We need the upper body cover of a delivery robot, 20 a year, for outdoor use; people lean on its roof edge with 300 N. No mould may cost over €3,000.

Datum: ground, centre line, y toward the tail, in mm.
- Lower edge meets the skirt at z 379 (y −420), 381 (y −50) and 367 (y 390), then 338 across the tail.
- Nose at y −465, tail at 433, flanks at x ±307, roof about 700 high.
- Cargo tub below: x ±208, y −350 to 170. Its rim presses a sponge against the roof's underside.
- Lid above: up to x ±193, back to y 260, sealing on the roof.
- Hinge arms, 6 thick, pass the roof at x ±130, y 186 to 233 as they swing.
- 22 mm buttons: x ±115, z 515.
- Rear camera window: x ±91, y 312 to 359.
- Bracket pegs, 9.7: x ±116 and ±153 at y 252; x ±84 at y −326.
- Cable bush, hole 20: (110, −374).
- Light strips run along both shoulders under covers, each held at its tail end by M3 screws at x ±277, z 392 and 407.

At twenty a year with a cheap mould, I vacuum form ABS sheet, drawn 3 mm thick, then rout and paint it. Over the mould the sheet stretches to about 2.2 times its area, so it must start 7 mm thick to keep about 3 on average; 3 mm sheet would end near 1.4. Forming needs taper: the flanks lean in by about 60 mm toward the roof, and nose and tail lean in as well. Corners are generous, 85 mm radius at the nose, 205 at the tail and 35 along the shoulders, so the sheet isn't drawn into sharp edges.

The loading hatch is 320 × 422 mm, smaller than the tub. That leaves a ledge all round, with the lid's seal on top and the tub's sponge underneath.

One long slot for each light strip would cut the roof from the flank just where people lean. I make 22 windows a side instead, 34 × 6 mm, with 20 mm bridges between them. The hinge arms get slots 14 mm wide, 4 clear on each side. Peg holes are 10 mm, so brackets find their place while their glue sets.

The part in CadQuery (millimetres):

```python
"""Shell."""

import math
import cadquery as cq


class Panel:
    """A doubly curved face of the body: its outermost point, the way it looks, and its two radii."""

    def __init__(self, crest, out, along, across):
        self.crest = cq.Vector(*crest)
        self.out = cq.Vector(*out)
        self.along = along  # upright; on a roof, fore and aft
        self.across = across


WALL = 3
FLANK = Panel((307, -250, 320), (1, 0, 0), 1000, 9600)
OTHER_FLANK = Panel((-307, -250, 320), (-1, 0, 0), 1000, 9600)
NOSE = Panel((0, -465, 300), (0, -1, 0), 1900, 2600)
TAIL = Panel((0, 433, 280), (0, 1, 0), 1200, 3000)
ROOF = Panel((0, 290, 704), (0, 0, 1), 6000, 4500)
NOSE_R, TAIL_R, SHOULDER_R = 85, 205, 35
SPLIT = ((-420, 379), (-50, 381), (390, 367))  # the waist line: level round the nose, then an arc to the tail
SPLIT_DIP, SPLIT_DIP_R, ROUTER_R = 338, 26, 8
LID_HALF = 193
ARCH_LINE = (275, 215, 250)  # half width of the arch's upper edge at nose, roof and tail
ARCH_SCREW_X, ARCH_SCREW_Z = 277, (392, 407)
LED_INSET = 16
LED_SLOT_W = 6
LED_SLOTS, LED_SLOT_L, LED_BRIDGE = 22, 34, 20  # short windows, so that the roof stays tied to the flanks
SLOT_W, SLOT_Y, SLOT_R = 182, (312, 359), 22
HATCH_W, HATCH_Y, HATCH_R = 320, (-270, 152), 15
HINGE_PEGS = ((116, 252), (153, 252))
SHELF_PEG = (84, -326)
PEG_HOLE = 10
ROOF_HOLE = (110, -374)
BUTTON_X, BUTTON_Z, BUTTON_HOLE = 115, 515, 22.5
GROMMET_HOLE = 20
HINGE_X = 130
ARM_SLOT_W = 14
ARM_SLOT_Y = (180, 236)
CLEAR = {3: 3.4, 4: 4.5, 5: 5.5, 6: 6.6}
SIDES = (1, -1)


def behind(panel, inset):
    """All that lies behind a panel's face, moved in by inset."""
    crest, out = panel.crest, panel.out
    along = cq.Vector(0, 1, 0) if out.z else cq.Vector(0, 0, 1)
    r, depth = panel.along - inset, 950
    half = min(860 if out.z else 560, 0.9 * panel.along)
    drop = panel.along - math.sqrt(r * r - half * half)
    sweep_angle = 2 * math.degrees(math.asin(800 / panel.across))
    centre = crest - out * panel.across
    return (
        cq.Workplane(cq.Plane(crest, xDir=along, normal=along.cross(out)))
        .moveTo(-half, -drop)
        .threePointArc((0, -inset), (half, -drop))
        .lineTo(half, -depth)
        .lineTo(-half, -depth)
        .close()
        .revolve(sweep_angle, (0, -panel.across), (1, -panel.across))
        .rotate(centre, centre + along, -sweep_angle / 2)
    )


def seat(panel, offset, z):
    """A place on a wall's outer face; its z looks out."""
    up = cq.Vector(0, 0, 1)
    turn = math.asin(offset / panel.across)
    lean = math.asin((z - panel.crest.z) / panel.along)
    level = panel.out * math.cos(turn) + up.cross(panel.out) * math.sin(turn)
    out = level * math.cos(lean) + up * math.sin(lean)
    centre = panel.crest - panel.out * panel.across
    return cq.Plane(centre + level * (panel.across - panel.along) + out * panel.along, normal=out)


def shell_form(inset):
    form = cq.Workplane("XY", origin=(0, 0, FLANK.crest.z + 8 - inset)).box(
        700, 1000, 450, centered=(True, True, False)
    )
    for panel in (NOSE, TAIL, ROOF):
        form = form.intersect(behind(panel, inset))
    for end, r in ((-1, NOSE_R), (1, TAIL_R)):
        form = (
            form.edges()
            .filter(lambda e: abs(e.Center().x) < 1 and e.Center().z > 600 and e.Center().y * end > 0)
            .fillet(r - inset)
        )
    for panel in (FLANK, OTHER_FLANK):
        form = form.intersect(behind(panel, inset))
    return (
        form.edges()
        .filter(lambda e: abs(e.Center().x) > 150 and e.Center().z > 400)
        .fillet(SHOULDER_R - inset)
    )


def arch_line(inset):
    """The line of a light arch in side view, between nose and tail."""
    outline = cq.Sketch().push([(0, FLANK.crest.z - 10 - inset + 250)]).rect(1000, 500).reset()
    for panel, x in zip((NOSE, ROOF, TAIL), ARCH_LINE):
        centre = panel.crest - panel.out * (panel.along + x * x / (2 * panel.across))
        outline = outline.push([(centre.y, centre.z)]).circle(panel.along - inset, mode="i").reset()
    for start, r in ((-500, NOSE_R), (0, TAIL_R)):
        corner = cq.selectors.BoxSelector((start, 600, -1), (start + 500, 800, 1))
        outline = outline.vertices(corner).fillet(r - inset).reset()
    return cq.Wire.assembleEdges(outline.edges("not <Y").vals())


def below_split():
    """All that lies under the waist line."""
    (_, level), _, (dip, top) = SPLIT
    low = (
        cq.Workplane("YZ", origin=(-400, 0, 0))
        .moveTo(*SPLIT[0])
        .threePointArc(SPLIT[1], SPLIT[2])
        .lineTo(dip + 6, SPLIT_DIP)
        .lineTo(480, SPLIT_DIP)
        .lineTo(480, 0)
        .lineTo(-480, 0)
        .lineTo(-480, level)
        .close()
        .extrude(800)
    )
    for y, r in ((dip + 6, SPLIT_DIP_R), (dip, ROUTER_R)):
        low = low.edges("|X").filter(lambda e: abs(e.Center().y - y) < 0.1).fillet(r)
    return low


def roof_opening(width, span, r):
    """A rounded opening in the roof, between two places fore and aft."""
    return (
        cq.Workplane("XY", origin=(0, sum(span) / 2, 600))
        .rect(width, span[1] - span[0])
        .extrude(120)
        .edges("|Z")
        .fillet(r)
    )


def led_slots(start):
    """The windows that the light shines through, evenly spaced about the middle of the arch."""
    line, run = arch_line(LED_INSET), LED_SLOT_L - LED_SLOT_W
    length = line.Length()
    slots = cq.Workplane("YZ", origin=(start, 0, 0))
    for k in range(LED_SLOTS):
        middle = length / 2 + (k - (LED_SLOTS - 1) / 2) * (LED_SLOT_L + LED_BRIDGE)
        a, b = (line.positionAt((middle + s * run / 2) / length) for s in (-1, 1))
        centre, chord = (a + b) * 0.5, b - a
        slots = slots.moveTo(centre.x, centre.y).slot2D(
            chord.Length + LED_SLOT_W, LED_SLOT_W, math.degrees(math.atan2(chord.y, chord.x))
        )
    return slots.extrude(130)


def surface_seat(form, start, direction):
    """The place where a line first meets the form; its z looks out."""
    start, direction = cq.Vector(*start), cq.Vector(*direction)
    inside = cq.Edge.makeLine(start, start + direction * 450).intersect(form)
    points = [cq.Vector(*v.toTuple()) for v in inside.Vertices()]
    point = min(points, key=lambda p: (p - start).Length)
    face = form.facesIntersectedByLine(start, direction)[0]
    return cq.Plane(point, normal=face.normalAt(point))


def drill(at, diameter):
    return cq.Workplane(at).circle(diameter / 2).extrude(2 * WALL, both=True)


BUTTON_SEATS = [seat(NOSE, s * BUTTON_X, BUTTON_Z) for s in SIDES]
ROOF_PEGS = [(s * x, y) for s in SIDES for x, y in (*HINGE_PEGS, SHELF_PEG)]

outer = shell_form(0)
form = outer.val()

# The place on the roof, under the lid, where the cables come up
roof_seat = surface_seat(form, (*ROOF_HOLE, 900), (0, 0, -1))

# The places on the shell's rear corners where the light arches are screwed on
arch_screw_seats = [
    surface_seat(form, (s * ARCH_SCREW_X, 500, z), (0, -1, 0)) for s in SIDES for z in ARCH_SCREW_Z
]

shell = outer.cut(shell_form(WALL)).cut(below_split())

# The roof's opening, and behind it a slot for each hinge arm
shell = shell.cut(roof_opening(HATCH_W, HATCH_Y, HATCH_R))
shell = shell.cut(
    cq.Workplane("XY", origin=(0, 0, 600))
    .pushPoints([(s * HINGE_X, sum(ARM_SLOT_Y) / 2) for s in SIDES])
    .slot2D(ARM_SLOT_Y[1] - ARM_SLOT_Y[0], ARM_SLOT_W, 90)
    .extrude(120)
)
shell = shell.cut(roof_opening(SLOT_W, SLOT_Y, SLOT_R))
shell = shell.cut(
    cq.Workplane("XY", origin=(0, 0, 600)).pushPoints(ROOF_PEGS).circle(PEG_HOLE / 2).extrude(120)
)

for start in (LID_HALF, -LID_HALF - 130):
    shell = shell.cut(led_slots(start))

for at in BUTTON_SEATS:
    shell = shell.cut(drill(at, BUTTON_HOLE))
shell = shell.cut(drill(roof_seat, GROMMET_HOLE))
for at in arch_screw_seats:
    shell = shell.cut(drill(at, CLEAR[3]))

result = shell
```
